Inside a geared wheel motor, this gear takes the rotor's torque to three planet gears.

Datum: the rotor disc's front face, on the motor's axis.
- Rotor disc: aluminium, with a 21 mm bore, 5 mm deep. Bearing rings lie at the bottom of the bore and must not be pushed.
- Planets: 36 teeth, module 1, 20° pressure angle, plastic. Their axes are 30 mm from the motor's axis, and their teeth reach from 0.5 to 11 mm ahead of the datum.
- A fixed sleeve of 17 mm outside diameter passes through the gear's middle.
- A fixed plate stands 12 mm ahead of the datum.
- Torque: 2.5 N m steady, 2.9 N m at most, both ways, at 430 rpm.
- Greased and closed in; the rotor gets warm.
- 600 a year.

A 30 mm centre distance with 36-tooth planets leaves 24 teeth. The difficulty is the hole: the root circle is 21.5 mm and the fixed sleeve 17 mm. A 17.6 mm bore clears the sleeve by 0.3 mm all round and leaves 1.95 mm of steel under the teeth. With so thin a ring, pressed in as well, I choose 42CrMo4. Each planet takes only 2.9 / (0.012 × 3) = 81 N.

The teeth are 11.5 mm long, so they cover the planets' full face and stop 0.5 mm short of the fixed plate.

Behind them a knurled spigot, 21.06 mm across, is pressed into the disc; the knurl still drives when the aluminium is warm. It is 4.8 mm long in a 5 mm seat, so the teeth seat on the disc before the spigot reaches the bearings. Being smaller than the root circle, it lets the hob run out freely. The blank is turned, then hobbed.

The model, in build123d:

```python
"""Sun gear. Its knurled spigot is pressed into the rotor disc, whose front face is at z = 15; z points ahead"""

from math import acos, cos, degrees, pi, radians, sin, tan
from build123d import *

BEARINGS = {"6903": (17, 30, 7, 21.2), "6802": (15, 24, 5, 17.9), "608": (8, 22, 7, 12.5), "6902": (15, 28, 7, 19.2)}
MODULE = 1
SUN_TEETH = 24
BACKLASH = 0.1
GEAR_Z = (15, 26.5)
SUN_BORE = 17.6
SUN_SPIGOT = 21
PRESS = 0.04


def polar(r, angle):
    return r * cos(radians(angle)), r * sin(radians(angle))


def polygon(points, plane=Plane.XY):
    with BuildSketch(plane) as sketch:
        with BuildLine():
            Polyline(*points, close=True)
        make_face()
    return sketch.sketch


def half_section(points):
    """The (radius, z) outline of a round piece."""
    return polygon(points, Plane.XZ)


def tooth_flanks(teeth, radii, backlash):
    """For each tooth, the points of its two 20 degree involute flanks at these radii."""
    base = MODULE * teeth / 2 * cos(radians(20))

    def half_angle(r):
        roll = acos(min(base / r, 1))
        return degrees((pi / 2 - backlash / MODULE) / teeth + tan(radians(20)) - radians(20) - tan(roll) + roll)

    return [([polar(r, 360 * k / teeth - half_angle(r)) for r in radii], [polar(r, 360 * k / teeth + half_angle(r)) for r in reversed(radii)]) for k in range(teeth)]


def gear_outline(flanks, z):
    edges = []
    for (rising, falling), (following, _) in zip(flanks, flanks[1:] + flanks[:1]):
        edges += [Edge.make_three_point_arc(*rising), Edge.make_line(rising[-1], falling[0]), Edge.make_three_point_arc(*falling), Edge.make_line(falling[-1], following[0])]
    return Pos(0, 0, z) * Face(Wire(edges))


def spur_flanks(teeth):
    r = MODULE * teeth / 2
    return tooth_flanks(teeth, (r - 1.25 * MODULE, r, r + MODULE), BACKLASH)


SLEEVE_FOOT = 2 * BEARINGS["6802"][2]
SUN_FOOT = SLEEVE_FOOT + 0.2  # the teeth seat on the disc before the spigot meets the bearings
SUN_OUTSIDE = [(SUN_SPIGOT / 2 - 0.4, SUN_FOOT), ((SUN_SPIGOT + 1.5 * PRESS) / 2, SUN_FOOT + 0.5), ((SUN_SPIGOT + 1.5 * PRESS) / 2, GEAR_Z[0]), (MODULE * (SUN_TEETH / 2 + 1), GEAR_Z[0]), (MODULE * (SUN_TEETH / 2 + 1), GEAR_Z[1])]
SUN_INSIDE = [(SUN_BORE / 2, GEAR_Z[1]), (SUN_BORE / 2, SUN_FOOT + 0.5), (SUN_BORE / 2 + 0.5, SUN_FOOT)]

with BuildPart() as sun:
    extrude(gear_outline(spur_flanks(SUN_TEETH), GEAR_Z[0]), GEAR_Z[1] - GEAR_Z[0])
    revolve(half_section([(0, SUN_FOOT), *SUN_OUTSIDE[:3], (0, GEAR_Z[0])]), Axis.Z)
    revolve(half_section([(0, GEAR_Z[1]), *SUN_INSIDE, (0, SUN_FOOT)]), Axis.Z, mode=Mode.SUBTRACT)

result = sun.part
```
